Two of these, set face to face, form the flat body tube of a hand-operated DN63 vacuum gate valve. We build 600 valves a year, so we need 1,200.

Heights count from the tube's lower end.

- Port: one in the middle of each wide wall, axis at 52 mm. Its spigot is Ø78 mm, with a Ø79.5 mm shoulder outside.
- Bottom plate: sits inside the lower end, 104.8 x 28.8 mm, corners 2.4 mm.
- Top flange: opening 110.2 x 34.2 mm, corners 5.1 mm, from 209 to 217 mm. Its joint to the tube must lie on the vacuum side.
- Ribs: two on each wide wall, 8 mm square, lower edges at 121 and 165 mm.

Inside is 1.3e-9 mbar, outside 1 bar. The gate's tracks stand on a wide wall, so it may bow 0.3 mm at most. Shutting the valve hard stretches the tube with up to 8.2 kN. It is baked at 150 °C and may cool to -40 °C.

The tube is long, thin and needed 1,200 times a year, so I cut it from 2.5 mm 304 sheet by laser and fold it twice. 304 welds well and suits clean vacuum.

Each half is a channel 110 mm wide and 17 mm deep. The halves meet in the middle of the narrow sides, where a butt weld can go right through. Both halves are the same part.

The inside bend radius is 2.5 mm, one thickness. The Ø78.2 mm port hole leaves 0.1 mm round the spigot and stays 10.9 mm from the bends, so folding does not distort it.

A bare wall could bow 5 × 0.1 × 110⁴ / (384 × 200,000 × 1.3) = 0.7 mm. With a rib to every 44 mm of wall, it bows about 0.03 mm.

Beside the port hole, 144 mm² of each half carries 4.1 kN, or 28 MPa.

The half is 214 mm tall. It ends 3 mm below the flange's top face, which leaves a ledge for the inside weld.

CAD program (CadQuery, mm):

```python
"""Shell half."""

import cadquery as cq

WELD_GAP = 0.1
BODY_W, BODY_T, WALL = 110, 34, 2.5
BODY_R = 2 * WALL
FLANGE_Z = 209
SHELL_H = FLANGE_Z + 5  # ends inside the top flange, for a weld on the vacuum side
PORT_Z = 52
SEAT_D = 78

outer = cq.Workplane("XY").rect(BODY_W, BODY_T).extrude(SHELL_H).edges("|Z").fillet(BODY_R)
inner = (
    cq.Workplane("XY")
    .rect(BODY_W - 2 * WALL, BODY_T - 2 * WALL)
    .extrude(SHELL_H)
    .edges("|Z")
    .fillet(BODY_R - WALL)
)
other_half = cq.Workplane("XY").box(BODY_W, BODY_T, SHELL_H, centered=(True, False, False))
port = cq.Workplane("XZ").center(0, PORT_Z).circle(SEAT_D / 2 + WELD_GAP).extrude(BODY_T)

result = outer.cut(inner).cut(other_half).cut(port)
```
